Inside a robot joint, this ring holds the gear's fixed spline to the housing and must let strain gauges read the torque, at least 0.7 mV/V at the peak of 107 Nm either way. Measured from the joint's output face, the housing's shoulder is at 30 mm, in a 70 mm bore that widens to 71 mm between 34 and 35 mm, and the spline's face at 46 mm, with a spigot of 53.98 mm diameter and 2 mm length. Each neighbour has twelve M3 screw holes on a 62 mm circle. The gear's flexing cup, 51 mm across, turns inside. Weight and tilt bypass the ring through a bearing. It runs enclosed and near grease; four a year.

The gauges need strain, the joint needs stiffness, and a thin tube in pure torsion gives an even reading all round. I make a spool: two 5 mm rims joined by a waist 6 mm long, 54 mm inside and 56 mm outside.

At 107 Nm the waist sees 107,000 × 28 / 130,700 = 23 MPa of shear. That gives about 0.8 mV/V from a full bridge, and the stress is far below what 7075-T6 can bear. The 54 mm bore clears the gear's cup by 1.5 mm and centres the spline's spigot.

The front rim, 69.98 mm across, centres in the housing. The rear rim is as wide but stands 0.5 mm clear in the wider bore, so that no torque gets past the waist. Twelve tapped M3 holes in each rim carry the torque by friction: 107 / 0.031 / 12 = 288 N a screw. With grease about I count on a friction of 0.1, so each screw must clamp with 288 / 0.1 = 2,880 N. That takes class 12.9: at 2 Nm such an M3 gives about 3,300 N.

It is turned with pilot, bore and waist in one chucking, the waist while the bar is still solid, so that the thin wall doesn't chatter. The surface stays bare for bonding the gauges.

The model, in build123d:

```python
"""Torque flange."""

import math
from build123d import *

SPLINE_PCD = 62
SPLINE_Z = (46, 56)
SPLINE_SCREWS = (12, SPLINE_PCD, 15)
SENSOR_Z = 30
WAIST_Z = (35, 41)
WAIST_R = (27, 28)
TORQUE_FLANGE = [(WAIST_R[0], SENSOR_Z, .3), (34.99, SENSOR_Z, .4), (34.99, WAIST_Z[0]), (WAIST_R[1], WAIST_Z[0]), (WAIST_R[1], WAIST_Z[1]), (34.99, WAIST_Z[1]), (34.99, SPLINE_Z[0], .4),
                 (WAIST_R[0], SPLINE_Z[0], .3)]


def ring_of(count, pcd, start=0):
    return [(pcd / 2 * math.cos(a := math.radians(start + 360 * k / count)), pcd / 2 * math.sin(a)) for k in range(count)]


def section(profile):
    """The half section of a round piece. A third number chamfers that corner, or rounds it if negative."""
    with BuildSketch(Plane.XZ) as sketch:
        Polygon(*[p[:2] for p in profile], align=None)
        for r, z, *size in profile:
            if size:
                corner = sketch.vertices().sort_by_distance((r, z, 0))[0]
                chamfer(corner, size[0]) if size[0] > 0 else fillet(corner, -size[0])
    return sketch.sketch


def spin(profile, mode=Mode.ADD):
    revolve(section(profile), Axis.Z, mode=mode)


def plain(d, depth, lead=0):
    return [(d / 2 + lead, 0), (d / 2, lead), (d / 2, depth), (0, depth)] if lead else [(d / 2, 0), (d / 2, depth), (0, depth)]


def holes(shape, spots, level, way=-1, plane=Plane.XY):
    """Holes of one shape (radius, depth) that enter at a level of the plane and run along way."""
    tool = Solid.revolve(Face(Wire.make_polygon([(0, 0, 0), *[(r, 0, way * depth) for r, depth in shape]])), 360, Axis.Z)
    add([plane.location * Pos(x, y, level) * tool for x, y in spots], mode=Mode.SUBTRACT)


with BuildPart() as part:
    spin(TORQUE_FLANGE)
    holes(plain(3, WAIST_Z[0] - SENSOR_Z), ring_of(*SPLINE_SCREWS), SENSOR_Z, 1)
    holes(plain(3, SPLINE_Z[0] - WAIST_Z[1]), ring_of(*SPLINE_SCREWS), SPLINE_Z[0])

result = part.part
```
